Needed: the upper half of the clamp that holds four drone arms, which is also the deck under the electronics.

1. Datum: the craft's centre, x forward, in mm.
2. M3 arm screws come up from below at (51.75, ±18), (40.5, ±26), (3.5, ±26) and (-7.75, ±18). They must tighten with no spanner above.
3. Posts stand over the first and last of these pairs.
4. Four M3 screws at (37.25, ±15.25) and (6.75, ±15.25) pass freely and carry the circuit boards.
5. A capacitor, 10 mm in diameter and 16 long, lies on the centreline from x = 51 to 67 and must be tied down.
6. The four arms together lift with up to 70 N.
7. Bare solder joints lie a few millimetres above.
8. Yearly need: 2,000.

Screws driven from below need threads in the plate, and a 2 mm sheet is too thin to tap for M3. Eight holes of 4.2 mm therefore take steel press nuts. The outline swells round the outer ones, so that every nut has at least 2.2 mm of laminate about it.

The material is routed phenolic laminate: it insulates under the solder joints, and a nut's knurl can bite into it. At 2 mm it stays light; the arms beneath share the bending once they are clamped.

Ahead of the front posts the plate narrows to a nose 10 mm wide that runs to x = 68. It supports the capacitor along its length, and a cable tie can go round both. The four board screws have 3.3 mm clearance holes. Between them a window of 35 x 16 mm with 4 mm corners saves mass where no screw needs support.

CAD program (CadQuery, mm):

```python
"""Middle plate. The capacitor is tied to its nose."""

import cadquery as cq

MIDDLE_T = 2
PRESS_NUT_HOLE = 4.2
M3_HOLE = 3.3
PLATE_R = 1.5
STACK_X, STACK_PITCH = 22, 30.5
POST_DX, POST_Y = 29.75, 18
ROOT_DX, ROOT_Y = 18.5, 26


def pairs(points):
    """Each point, and its twin on the right side."""
    return [(x, side * y) for x, y in points for side in (1, -1)]


def square(x, pitch):
    return pairs([(x + pitch / 2, pitch / 2), (x - pitch / 2, pitch / 2)])


POSTS = pairs([(STACK_X + POST_DX, POST_Y), (STACK_X - POST_DX, POST_Y)])
ROOT_SCREWS = pairs([(STACK_X + ROOT_DX, ROOT_Y), (STACK_X - ROOT_DX, ROOT_Y)])
STACK_SCREWS = square(STACK_X, STACK_PITCH)
MIDDLE_HALF = [(68, 5), (57, 5), (57, 20.5), (53, 22.5), (46, 22.5), (44.5, 29), (40, 31), (36, 29), (34, 22), (10, 22), (8, 29), (4, 31), (-0.5, 29), (-2, 22.5), (-9, 22.5), (-13, 20.5), (-13, 13), (-7, 6)]
STACK_WINDOW, WINDOW_R = [(STACK_X + x, 8) for x in (17.5, -17.5)], 4  # the window's left half, and the radius of its corners


def whole(half):
    """A symmetric outline from its left half."""
    return half + [(x, -y) for x, y in reversed(half) if y]


def shape(points, radius):
    """A plate through the points, with its corners rounded."""
    return cq.Workplane("XY").polyline(points).close().extrude(MIDDLE_T).edges("|Z").fillet(radius)


result = (
    shape(whole(MIDDLE_HALF), PLATE_R)
    .cut(shape(whole(STACK_WINDOW), WINDOW_R))
    .faces(">Z")
    .workplane(origin=(0, 0, 0))
    .pushPoints(POSTS + ROOT_SCREWS)
    .hole(PRESS_NUT_HOLE)
    .pushPoints(STACK_SCREWS)
    .hole(M3_HOLE)
)
```
